Design a photometer's outer cover, 3,000 a year. It encloses 220 V parts, keeps out 4 ml spills and lifts off for lamp changes. Positions are from the left, the front and the bench.

- **Base:** side flanges at x 3.5 and 416.5, top z 28, M4 threads at y 42 and 331, z 21. Rear plate at y 357, top z 111; sockets and fan at x 85 to 344, below z 82.
- **Wavelength drive:** shaft at (86, 117); 124 mm dial, top z 118; 26 mm hub; 44 mm knob from z 126.
- **Sample chamber:** 133 x 162 mm, centred at (298.5, 102). Its ledge, z 101.5, carries 5 mm foam to be squeezed by 30 %.
- **Lid:** 143 mm wide, from y 0; 4 mm hinge rod at y 182, z 131. Open, its front edge takes 10 N.
- **Pull rod:** x 288, z 34, in a 10 mm bush.
- **Keypad:** film 154 x 104 mm, 9.5 mm above a 150 x 100 mm board.

Mains parts inside call for a flame-retardant plastic, and one shape has to carry lid and keypad and clear the knob. I mould it in ABS V0 with 3 mm walls, 2.5 mm round the lid's well, and 0.75 degrees of draft on the sides.

Four thin ribs rest on the side flanges and rear plate. The side holes are 5 mm for M4 screws, so the ribs set the height.

The knob stands in a recess with its floor at z 124. A curb 8.3 mm high rings the shaft's opening. The recess's front edge is only 7.9 mm above the floor, so a spill runs off forward first.

The lid's well has a sill at z 108, 3 mm thick, which squeezes the foam to 3.5 mm. The sill is open at the front and drains there.

The keypad slopes at 14 degrees toward the user. The rod's hole is 10.6 mm, so the bush centres itself on the rod.

The open lid rests on an edge with a 9.5 mm lever: 10 x 182 / 9.5 = 192 N. This needs testing.

The part in CadQuery (millimetres):

```python
"""Cover."""

from math import radians, tan
import cadquery as cq


def slope(angle):
    return tan(radians(angle))


def aim(at, way, x_dir):
    """A place whose z points along way."""
    return cq.Location(cq.Plane(at, x_dir, way))


RIGHT, BACK, UP = cq.Vector(1, 0, 0), cq.Vector(0, 1, 0), cq.Vector(0, 0, 1)
M4_LOOSE = 5
PILOT = 2.3
WIDTH, DEPTH, RIM_Z, WALL, DRAFT = 420, 362, 15, 3, 0.75
NOSE_R, EDGE_R = 35, 4
CREASE_Y, CREASE_Z, DECK_ANGLE, CONSOLE_ANGLE = 204, 139, 3.2, 14
CONSOLE_W, CONSOLE_Y, CONSOLE_FOOT_Y = 211, 334, 349
RIDGE_Y, REAR_Z = 236, 132
RECESS_LEFT, RECESS_RIGHT, RECESS_W, RECESS_BOW, RECESS_Z = 51, 162, 74, 10, 124
WINDOW_X, WINDOW_L, WINDOW_W = 131.5, 29, 20
WELL_X, WELL_W, WELL_Y, SILL_Z = 298.5, 145, 192, 108
FINGER_W, FINGER_H, FINGER_DEPTH = 70, 12, 10
ROD_X, ROD_Z, NOTCH_W, NOTCH_DEPTH, NOTCH_R, ARCH_Z, ARCH_R = 288, 34, 46, 10, 13, 55, 35
SIDE_SCREW_Y, SIDE_SCREW_Z = (42, 331), 21
REAR_GAP_W, REAR_GAP_Z = 290, 106  # bares the rear plate
RIB_T, RIB_Y, RIB_GAP, CURB_H, DAM_H = 1, 22, 360, 8.3, 12
PANEL = cq.Location((CONSOLE_W / 2, CREASE_Y, CREASE_Z), (1, 0, 0), CONSOLE_ANGLE) * cq.Location((0, 63.5, 0))
FILM_L = 154
FILM_W = 104
FILM_SEAT = 0.3
KEYS = [(36 * (i - 1.5), -36) for i in range(4)]
KEY_HOLE = 15
LAMPS = [(-41, 10 + 9 * i) for i in range(4)]
LCD_AT = (0, 15.5)
LCD_SIZE = (70, 45)
SCREEN_AT, SCREEN_SIZE, SCREEN_T = (-3.5, LCD_AT[1]), (90, 57), 1  # the clear pane under the film
BOARD_DROP = 9.5
INSERT_D = 4
INSERT_HOLE = 6
BOARD_HOLES = [(-36, -44), (36, -44), (-66, 38), (66, 38)]
LID_Z = 139.5
SKIN = 2.5
HINGE_Y = 182
HINGE_Z = 131
HINGE_D = 4
KEEPER_X = WELL_W / 2 + 8
KEEPER_SCREWS = 12
KEEPERS = [aim((WELL_X + s * KEEPER_X, HINGE_Y, HINGE_Z - HINGE_D / 2), -UP, BACK * s) for s in (-1, 1)]
KNOB = cq.Vector(86, 117, 0)
HUB_D = 26
BASE_Z = 14
CHAMBER_W, CHAMBER_FRONT, CHAMBER_BACK = 131, 22.5, 182
GASKET_T = 5
SILL_GAP = 1.2
LEDGE_Z = SILL_Z - WALL - 0.7 * GASKET_T
PLATE_Z = 111
FLANGE_Z = 28


def pair(gap):
    return [(-gap / 2, 0), (gap / 2, 0)]


def block(x, y, length, width, z0, z1, draft=0.0, radius=0.0):
    """A block of this size at z0 that narrows by draft toward z1."""
    if draft < 0:
        more = abs(z1 - z0) * slope(-draft)
        return block(x, y, length + 2 * more, width + 2 * more, z1, z0, -draft, radius and radius + more)
    plan = cq.Sketch().rect(length, width)
    if radius:
        plan = plan.vertices().fillet(radius)
    plane = cq.Plane((x, y, z0), RIGHT, UP * (z1 - z0))
    return cq.Workplane(plane).placeSketch(plan).extrude(abs(z1 - z0), taper=draft)


def peg(d, z0, z1, draft=0.0):
    """A round peg on the z axis, d across at z0, that narrows by draft toward z1."""
    return turned((0, z0), (d / 2, z0), (d / 2 - abs(z1 - z0) * slope(draft), z1), (0, z1))


def turned(*corners):
    """A solid of revolution through corners (r, z)."""
    return cq.Workplane("XZ").polyline(corners).close().revolve(360, (0, 0, 0), (0, 1, 0))


def put(tool, *places):
    """Copies of a tool at these places."""
    return cq.Workplane(obj=cq.Compound.makeCompound([tool.val().moved(place) for place in places]))


def upright(outlines, height):
    """Prisms that reach straight up (or down) from tilted outlines."""
    faces = [cq.Face.makeFromWires(wire) for wire in outlines.vals()]
    return cq.Workplane(obj=cq.Compound.makeCompound([cq.Solid.extrudeLinear(face, UP * height) for face in faces]))


def case_half(inset, console):
    """A left half of the cover's body, inset from its outside: with the console, or with the hump only."""
    rise = lambda y: CREASE_Z + (y - CREASE_Y) * slope(CONSOLE_ANGLE)
    hump = lambda y: rise(RIDGE_Y) + (y - RIDGE_Y) * (REAR_Z - rise(RIDGE_Y)) / (DEPTH - RIDGE_Y)
    lean = lambda z: (z - RIM_Z) * slope(DRAFT)
    nose_z, rear_y = CREASE_Z - CREASE_Y * slope(DECK_ANGLE), DEPTH - lean(REAR_Z)
    crest = [(CONSOLE_FOOT_Y, hump(CONSOLE_FOOT_Y)), (CONSOLE_Y, rise(CONSOLE_Y))] if console else [(RIDGE_Y, rise(RIDGE_Y))]
    length = CONSOLE_W + 9 if console else WIDTH - CONSOLE_W - 9
    side = (
        cq.Workplane("YZ")
        .polyline([(lean(0), 0), (DEPTH - lean(0), 0), (rear_y, hump(rear_y)), *crest, (CREASE_Y, CREASE_Z), (lean(nose_z), nose_z)])
        .close()
    )
    if inset:
        side = side.offset2D(-inset, "intersection")
    half = (
        side.extrude(length)
        .edges(cq.selectors.NearestToPointSelector((length / 2, 0, nose_z)))
        .fillet(NOSE_R - inset)
        .intersect(block(WIDTH / 2, DEPTH / 2, WIDTH - 2 * inset, 2 * DEPTH, RIM_Z, rise(DEPTH), DRAFT))
    )
    if console:
        place = aim((CONSOLE_W - inset, RIDGE_Y, rise(RIDGE_Y)), (0, rise(RIDGE_Y) - REAR_Z, DEPTH - RIDGE_Y), RIGHT)
        half = half.cut(put(block(WIDTH / 2, 0, WIDTH, DEPTH, -inset, 60, -2), place))
    flanks = (
        half.faces()
        .filter(lambda f: 0.9 < abs(f.normalAt().x) < 0.99999)
        .edges()
        .filter(lambda e: e.Center().z > (RIM_Z if e.Center().x < 9 else hump(e.Center().y)) + 1)
    )
    # the top edges of the rear wall and of the console
    across = half.edges("|X").filter(
        lambda e: e.Center().z > rise(CONSOLE_Y) - 9 or (e.Center().y > DEPTH - 9 and e.Center().z > RIM_Z + 1)
    )
    return half.newObject(flanks.vals() + across.vals()).fillet(EDGE_R - inset)


def case(inset):
    return case_half(inset, True).union(case_half(inset, False).mirror("YZ", (WIDTH / 2, 0, 0)))


def recess(grow):
    """The knob's recess, grown all round."""
    half, height, lean = RECESS_W / 2, 20, 8
    plane = cq.Plane((0, KNOB.y, RECESS_Z + height), RIGHT, -UP)
    plan = (
        cq.Workplane(plane)
        .moveTo(RECESS_LEFT + RECESS_BOW, -half)
        .lineTo(RECESS_RIGHT, -half)
        .lineTo(RECESS_RIGHT, half)
        .lineTo(RECESS_LEFT + RECESS_BOW, half)
        .threePointArc((RECESS_LEFT, 0), (RECESS_LEFT + RECESS_BOW, -half))
        .close()
        .val()
    )
    plan = plan.fillet2D(9, plan.Vertices())
    return (
        cq.Workplane(plane)
        .newObject(plan.offset2D(grow + height * slope(lean)))
        .toPending()
        .extrude(height + grow, taper=lean)
        .faces("<Z")
        .edges()
        .fillet(1.5 + grow)
    )


def notch(grow):
    """The arched scoop round the rod's knob, grown all round."""
    arch = put(peg(2 * (ARCH_R + grow), 0, 2 * NOTCH_DEPTH, 8), aim((ROD_X, 0, ARCH_Z - ARCH_R), BACK, -UP))
    return block(
        ROD_X, NOTCH_DEPTH - NOTCH_W / 2, NOTCH_W + 2 * grow, NOTCH_W + 2 * grow, 0, SILL_Z, 0, NOTCH_R + grow
    ).intersect(arch)


def round_tub(grow, z0, z1, draft=0.0):
    """A block with the outline that the sample chamber has at its ledge, grown all round."""
    grow += (LEDGE_Z - BASE_Z) * slope(DRAFT)
    return block(WELL_X, (CHAMBER_FRONT + CHAMBER_BACK) / 2, CHAMBER_W + 2 * grow, CHAMBER_BACK - CHAMBER_FRONT + 2 * grow, z0, z1, draft, EDGE_R + grow)


def cover_room():
    """The hollow under the cover."""
    room = (
        case(WALL)
        .cut(recess(WALL))
        .cut(notch(WALL))
        .cut(block(WELL_X, 0, WELL_W + 2 * SKIN, 2 * (WELL_Y + SKIN), SILL_Z - WALL, LID_Z, -DRAFT))
        .cut(block(ROD_X, 0, FINGER_W + 2 * WALL, 2 * (FINGER_DEPTH + WALL), SILL_Z - FINGER_H - WALL, SILL_Z, -2))
    )
    for s in (-1, 1):  # ribs seat the cover on the base's side flanges and rear plate
        room = room.cut(block(WIDTH / 2 + s * WIDTH / 2, RIB_Y, 16, RIB_T, FLANGE_Z, REAR_Z, -0.5))
        room = room.cut(block(WIDTH / 2 + s * RIB_GAP / 2, DEPTH, 1.5 * RIB_T, 20, PLATE_Z, CREASE_Z, -0.5))
    return room


SIDE_SCREWS = [
    aim((x + s * (SIDE_SCREW_Z - 4.5 - RIM_Z) * slope(DRAFT), y, SIDE_SCREW_Z), RIGHT * -s, BACK)
    for x, s in ((0, 1), (WIDTH, -1))
    for y in SIDE_SCREW_Y
]
ROD_BUSH = aim((ROD_X, NOTCH_DEPTH, ROD_Z), BACK, RIGHT)
ROD_BUSH_HOLE = 10.6


def hinge_slot():
    """The seat of the hinge rod in the walls of the lid well, open downward."""
    reach = WELL_W / 2 + 4
    foot = SILL_Z - 5 - HINGE_Z
    return (
        cq.Workplane("YZ", origin=(WELL_X - reach, HINGE_Y, HINGE_Z))
        .moveTo(-HINGE_D / 2, 0)
        .lineTo(-3.5, foot)
        .lineTo(3.5, foot)
        .lineTo(HINGE_D / 2, 0)
        .threePointArc((0, HINGE_D / 2), (-HINGE_D / 2, 0))
        .close()
        .extrude(2 * reach)
        .cut(block(WELL_X, HINGE_Y, WELL_W - 3, 20, SILL_Z - 2 * WALL, LID_Z, -3))
    )


def spots(place, points, z=0):
    return [place * cq.Location((x, y, z)) for x, y in points]


part = case(0).cut(recess(0))
# round the recess's rim, which lies in the sloping deck
part = part.edges(
    cq.selectors.BoxSelector(
        (RECESS_LEFT - 5, KNOB.y - RECESS_W / 2 - 8, RECESS_Z + 7.4),
        (RECESS_RIGHT + 5, KNOB.y + RECESS_W / 2 + 8, CREASE_Z),
    )
).fillet(1.5)
part = part.cut(cover_room()).cut(notch(0))

# lid well, whose sill drains over the front wall, and finger recess
part = (
    part.cut(block(WELL_X, 0, WELL_W, 2 * WELL_Y, SILL_Z, LID_Z, -DRAFT))
    .cut(round_tub(SILL_GAP, SILL_Z - WALL, SILL_Z, -3))
    .cut(block(ROD_X, 0, FINGER_W, 2 * FINGER_DEPTH, SILL_Z - FINGER_H, SILL_Z, -2))
)

# dial window, and the way to the dial's screws; a full recess overflows before its curb
part = (
    part.cut(block(WINDOW_X, KNOB.y, WINDOW_L, WINDOW_W, RECESS_Z, RECESS_Z - WALL, 3))
    .union(put(peg(HUB_D + 7.5, RECESS_Z, RECESS_Z + CURB_H, 1), cq.Location(KNOB)))
    .cut(put(peg(HUB_D + 3, RECESS_Z + CURB_H, RECESS_Z - WALL, 1), cq.Location(KNOB)))
)

# seats of film and pane; openings for display, keys and lamps
panel = cq.Workplane(cq.Plane(PANEL))
film = panel.workplane(offset=-FILM_SEAT).rect(FILM_L + 0.6, FILM_W + 0.6)
screen = (
    panel.workplane(offset=-FILM_SEAT - SCREEN_T)
    .pushPoints([SCREEN_AT])
    .rect(SCREEN_SIZE[0] + 0.8, SCREEN_SIZE[1] + 0.8)
)
part = (
    part.cut(upright(film, 2))
    .cut(upright(screen, 2))
    .cut(upright(panel.pushPoints([LCD_AT]).rect(LCD_SIZE[0] + 1, LCD_SIZE[1] + 2.5), -WALL - 1))
    .cut(upright(panel.pushPoints(KEYS[:-1]).circle(KEY_HOLE / 2), -WALL - 1))
    .cut(upright(panel.pushPoints(LAMPS).circle(3), -WALL - 1))
)
# the last key's hole takes the gate away
part = part.cut(put(peg(KEY_HOLE, 0, -WALL - 1), *spots(PANEL, KEYS[-1:])))

# upright bosses that end in the board's plane
feet = [cq.Location(p.toTuple()[0]) for p in spots(PANEL, BOARD_HOLES, -BOARD_DROP + 3)]
below_board = put(block(0, 0, FILM_L + 20, FILM_W + 20, -BOARD_DROP - 20, -BOARD_DROP), PANEL)
part = part.union(put(peg(8.4, 4.5, -5, 1), *feet).cut(below_board))
seat = turned((0, 0), (INSERT_D / 2, 0), (INSERT_D / 2, INSERT_HOLE), (0, INSERT_HOLE + 0.3 * INSERT_D))
part = part.cut(put(seat, *spots(PANEL, BOARD_HOLES, -BOARD_DROP)))

# dams shut the foot of the hinge slots
dams = spots(cq.Location((WELL_X, HINGE_Y, 0)), pair(WELL_W - 2.5))
part = part.union(put(block(0, 0, 4.5, 11, SILL_Z, SILL_Z + DAM_H, 1), *dams)).cut(hinge_slot())

keeper_screws = [spot for keeper in KEEPERS for spot in spots(keeper, pair(KEEPER_SCREWS))]
part = part.union(put(peg(6.6, -7, 0, 1), *keeper_screws)).cut(put(peg(PILOT, 0, -7), *keeper_screws))

part = (
    part.cut(block(WIDTH / 2, DEPTH, REAR_GAP_W, 30, RIM_Z, REAR_GAP_Z, 3))
    .cut(put(peg(M4_LOOSE, -1.5 * WALL, 1.5 * WALL), *SIDE_SCREWS))
    .cut(put(peg(ROD_BUSH_HOLE, -1.5 * WALL, 1.5 * WALL), ROD_BUSH))
)

result = part
```
